- Job: close the lower end of a micro servo, hold the lead's grommet and take the heads of the case screws.
- Datum: centre of the underside, z up. The case above starts at z = 4.2, 22.8 x 12 mm, with a rebate of 21.9 x 11.1 mm, 0.85 mm deep.
- Circuit board, 18.8 x 9.2 mm with its four corners cut off by 2.3 mm each way, underside at z = 1.75. Soldered tails reach z = 1.35, and two pointed pilots reach z = 1.05 at x = -6.15, y = ±4.25.
- Motor, 10 mm in diameter with two flats 8 mm apart that face ±x, above z = 2.65, centred at x = 5.6.
- Four screws from below at x = ±9.9, y = ±4.5: shank 1.2 mm, head 1.9 x 0.6 mm. No head may stand out.
- Rubber grommet in the -x end, centred at z = 3.1: neck 4.4 x 2.2 mm, then a flange 6.0 x 3.8 x 1.0 mm that starts 0.9 mm inside the outer face. It must hold a 10 N tug.
- Air -20 to 60 °C; 60,000 a year.

A shallow tray with a lip, a notch and four screw seats comes out of a two-part mould in one shot. I use PA6-GF30, because the walls are only about 1 mm and the screws clamp through them.

The floor is 0.8 mm thick, which leaves 0.25 mm under the pilots. In the corners it rises to 1.6 mm, so that 0.85 mm of plastic remains above the 0.75 mm notches that sink the screw heads. Four small rests end 0.15 mm below the board and limit how far it can bend.

A lip 0.7 mm high enters the case's rebate with 0.075 mm to spare on each side.

The grommet's notch is open at the top, so the grommet is laid in and the case closes it. The notch's sides lean by 3° and wedge the rubber. A pocket behind the wall takes the flange, and the wall in front of it holds the tug.

The part in CadQuery (millimetres):

```python
"""Bottom cover."""

import math

import cadquery as cq

BODY_L = 22.8
BODY_W = 12
CORNER_R = 1
BASE_H, CASE_H = 4.2, 11.3  # bottom cover and middle case
COVER_Z = BASE_H + CASE_H
CORE_DRAFT = 0.5
INSIDE_R = 0.2  # inside corners of the mouldings
ROOM_L, ROOM_W = 20.8, 10.2  # inside of middle case and bottom cover
REBATE_L, REBATE_W, REBATE_R, REBATE_DEPTH = 21.9, 11.1, 1.1, 0.85  # in both ends of the middle case
REBATE_PLAY = 0.15  # off the lip's length and width
SCREW_X, SCREW_Y = 9.9, 4.5
SCREW_CLEAR_D = 1.4
SCREW_PLACES = [(sx * SCREW_X, sy * SCREW_Y) for sx in (-1, 1) for sy in (-1, 1)]
CENTRES, MOTOR_CENTRES = 6, 5
OUT_X = -5.4
PIN_X = OUT_X + CENTRES
MOTOR_X = PIN_X + MOTOR_CENTRES
DECK_Z = COVER_Z - REBATE_DEPTH
FLOOR_T, BASE_EDGE_R, LIP_H = 0.8, 0.4, 0.7
POST_R, HEAD_NOTCH_R, HEAD_NOTCH_H = 1.75, 1.05, 0.75
REST_L, REST_W, REST_PITCH = 1, 0.8, 9  # four rests under the board's edges
MOTOR_L = 12
BOARD_T = 0.8
INSULATOR_T = 0.1
BOARD_Z = DECK_Z - MOTOR_L - INSULATOR_T - BOARD_T
REST_Z = BOARD_Z - 0.15
WIRE_D = 1.1  # 26 AWG, three cores side by side
LEAD_Z = BOARD_Z + BOARD_T + WIRE_D / 2
GROMMET_W, GROMMET_H, GROMMET_NECK_L = 4.4, 2 * (BASE_H - LEAD_Z), 0.9
GROMMET_FLANGE, GROMMET_FLANGE_T = 0.8, 1  # catches behind the wall at both sides and below


def lean(height, angle=CORE_DRAFT):
    """How far a drafted wall moves sideways over its height."""
    return height * math.tan(math.radians(angle))


def rounded_rect(length, width, radius):
    return cq.Sketch().rect(length, width).vertices().fillet(radius).reset()


def room_outline(grow=0):
    """The inside of the case, with round ends that cradle the motor."""
    return (
        cq.Sketch()
        .slot(2 * MOTOR_X, ROOM_W + 2 * grow)
        .rect(ROOM_L + 2 * grow, BODY_W, mode="i")
    )


def drafted_pocket(origin, length, width, height, angle):
    """A rectangular pocket that widens upwards."""
    grow = 2 * lean(height, angle)
    return (
        cq.Workplane("XY", origin=origin)
        .rect(length, width)
        .workplane(offset=height)
        .rect(length + grow, width + grow)
        .loft(ruled=True)
    )


def grommet_notch():
    """Its sides lean by 3 degrees, so that it wedges the grommet."""
    return drafted_pocket(
        (-BODY_L / 2, 0, BASE_H - GROMMET_H),
        BODY_L - ROOM_L + 0.4,
        GROMMET_W - 0.25,
        GROMMET_H + LIP_H,
        3,
    )


inset = lean(BASE_H)
cover = (
    cq.Workplane("XY")
    .placeSketch(
        rounded_rect(BODY_L - 2 * inset, BODY_W - 2 * inset, CORNER_R - inset),
        rounded_rect(BODY_L, BODY_W, CORNER_R).moved(cq.Location((0, 0, BASE_H))),
    )
    .loft()
    .faces("<Z")
    .edges()
    .fillet(BASE_EDGE_R)
)

# lip for the middle case's rebate
lip = (
    cq.Workplane("XY", origin=(0, 0, BASE_H))
    .placeSketch(rounded_rect(REBATE_L - REBATE_PLAY, REBATE_W - REBATE_PLAY, REBATE_R))
    .extrude(LIP_H)
    .faces(">Z")
    .edges()
    .chamfer(0.1)
)
cover = cover.union(lip)

# room for motor and board; under the board it keeps clear of the screw heads
room_h = BASE_H + LIP_H - REST_Z
room = (
    cq.Workplane("XY", origin=(0, 0, REST_Z))
    .placeSketch(
        room_outline(),
        room_outline(lean(room_h)).moved(cq.Location((0, 0, room_h))),
    )
    .loft()
)
well = (
    cq.Workplane("XY", origin=(0, 0, FLOOR_T))
    .placeSketch(room_outline().push(SCREW_PLACES).circle(POST_R, mode="s").reset())
    .extrude(REST_Z - FLOOR_T)
    .faces("<Z")
    .edges()
    .fillet(INSIDE_R)
)
rests = (
    cq.Workplane("XY", origin=(0, 0, FLOOR_T))
    .rarray(REST_PITCH, ROOM_W - REST_W + 0.2, 2, 2)
    .box(REST_L, REST_W + 0.2, REST_Z - FLOOR_T, centered=(True, True, False))
)
cover = cover.cut(room).cut(well).union(rests)

# screw holes, with corner notches for the heads
head_notches = (
    cq.Workplane("XY")
    .rarray(2 * (SCREW_X + 2 - HEAD_NOTCH_R), 2 * (SCREW_Y + 2 - HEAD_NOTCH_R), 2, 2)
    .rect(4, 4)
    .extrude(HEAD_NOTCH_H)
    .edges("|Z")
    .fillet(HEAD_NOTCH_R)
)
screw_hole = cq.Solid.makeCone(SCREW_CLEAR_D / 2 - 0.04, SCREW_CLEAR_D / 2, BASE_H + LIP_H - HEAD_NOTCH_H)
screw_holes = (
    cq.Workplane("XY", origin=(0, 0, HEAD_NOTCH_H))
    .pushPoints(SCREW_PLACES)
    .eachpoint(lambda loc: screw_hole.moved(loc), combine=True)
)
cover = cover.cut(head_notches).cut(screw_holes)

# notch for the grommet's neck, pocket for its flange
flange_pocket = drafted_pocket(
    (
        GROMMET_NECK_L - BODY_L / 2 + GROMMET_FLANGE_T,
        0,
        LEAD_Z - GROMMET_H / 2 - GROMMET_FLANGE - 0.05,
    ),
    2 * GROMMET_FLANGE_T,
    GROMMET_W + 2 * GROMMET_FLANGE + 0.1,
    BASE_H,
    CORE_DRAFT,
)
cover = cover.cut(grommet_notch()).cut(flange_pocket)

result = cover
```
